An outrigger's hydraulic jack hangs in a square leg housing. This piece tops the housing and takes the jack's push; the jack must lift out for new seals.

Datum: the jack's axis, at the housing's upper end.

- Housing: steel tube 120 x 120 mm, 8 mm wall, welded underneath.
- Jack barrel: 100 mm outside, passing down through.
- The jack's own flange, 20 mm thick, lies on top. Its four holes for M12 are at x ±74, y ±44; the bolts are 35 mm long.
- On one side, in y, a steel cheek stands 80 mm from the axis.
- When the foot presses on the floor, the jack pulls upward on this piece with up to 80 kN.
- Mud and water. 160 a year.

The jack tries to leave the housing upward, so the bolts pull on this plate outside the tube, and the plate bends about the weld. Each side takes 40 kN at 14 mm from the tube's face. Across 132 mm of width, a 20 mm plate then sees about 64 MPa, so S355 of that thickness is ample.

Twenty millimetres also suits the threads. The bolts reach 15 mm in, more than their own diameter, and the holes are tapped right through, so dirt and water can fall out.

The plate is 184 x 132 mm with 14 mm corners. That leaves 18 mm from the bolts' axes to the ends, and 14 mm to the cheek. The middle hole is 101 mm, half a millimetre a side round the barrel: the jack drops in freely and still stands nearly central.

It is laser cut, then drilled and tapped in a jig so that any jack fits any leg.

CAD program (build123d, mm):

```python
"""Leg flange."""

import functools
import math
from build123d import *

PLATE = 20
LEG_FLANGE = (92, 66)
LEG_FLANGE_BOLTS = [(x, y) for x in (-74, 74) for y in (-44, 44)]
JACK_D = 100
S355 = "structural steel S355"
DARK = "#3a3f4b paint"
CUT = Mode.SUBTRACT


def closed(turns):
    """The face inside a row of turns, each one point or the three points of an arc, joined by straights."""
    edges = []
    for turn, following in zip(turns, turns[1:] + turns[:1]):
        if len(turn) == 3:
            edges.append(Edge.make_three_point_arc(*turn))
        if (turn[-1] - following[0]).length > 1e-6:
            edges.append(Edge.make_line(turn[-1], following[0]))
    face = Face(Wire(edges))
    return face if face.normal_at().Z > 0 else -face


def outline(corners):
    """A polygon; a corner's third number is its radius."""
    turns = []
    for before, (x, y, *r), after in zip(corners[-1:] + corners[:-1], corners, corners[1:] + corners[:1]):
        at = Vector(x, y)
        if not any(r):
            turns.append([at])
            continue
        u, v = ((Vector(*p[:2]) - at).normalized() for p in (before, after))
        half = math.acos(u.dot(v)) / 2
        leg = r[0] / math.tan(half)
        turns.append([at + u * leg, at + (u + v).normalized() * (r[0] / math.sin(half) - r[0]), at + v * leg])
    return closed(turns)


def rect(x0, x1, y0, y1, r=0):
    return outline([(x0, y0, r), (x1, y0, r), (x1, y1, r), (x0, y1, r)])


def discs(d, z0, z1, points=((0, 0),), mode=Mode.ADD):
    with Locations(*[(x, y, (z0 + z1) / 2) for x, y in points]):
        Cylinder(d / 2, z1 - z0, mode=mode)


def holes(d, points=((0, 0),)):
    discs(d, -1000, 1000, points, CUT)


PIECES = {}


def listed(make, name, entry):
    make = functools.cache(make)
    make.piece = name or make.__name__[5:].replace("_", " ").capitalize()
    PIECES[make.piece] = entry
    return make


def made(material, finish, **more):
    return lambda make: listed(make, None, {"folder": make.__name__[5:], "material": material, "finish": finish, **more})


def leg_flange(bore, bolt_hole):
    with BuildPart() as p:
        extrude(rect(-LEG_FLANGE[0], LEG_FLANGE[0], -LEG_FLANGE[1], LEG_FLANGE[1], 14), PLATE)
        holes(bore)
        holes(bolt_hole, LEG_FLANGE_BOLTS)
    return p.part


@made(S355, DARK)
def make_leg_flange():
    return leg_flange(JACK_D + 1, 12)


result = make_leg_flange()
```
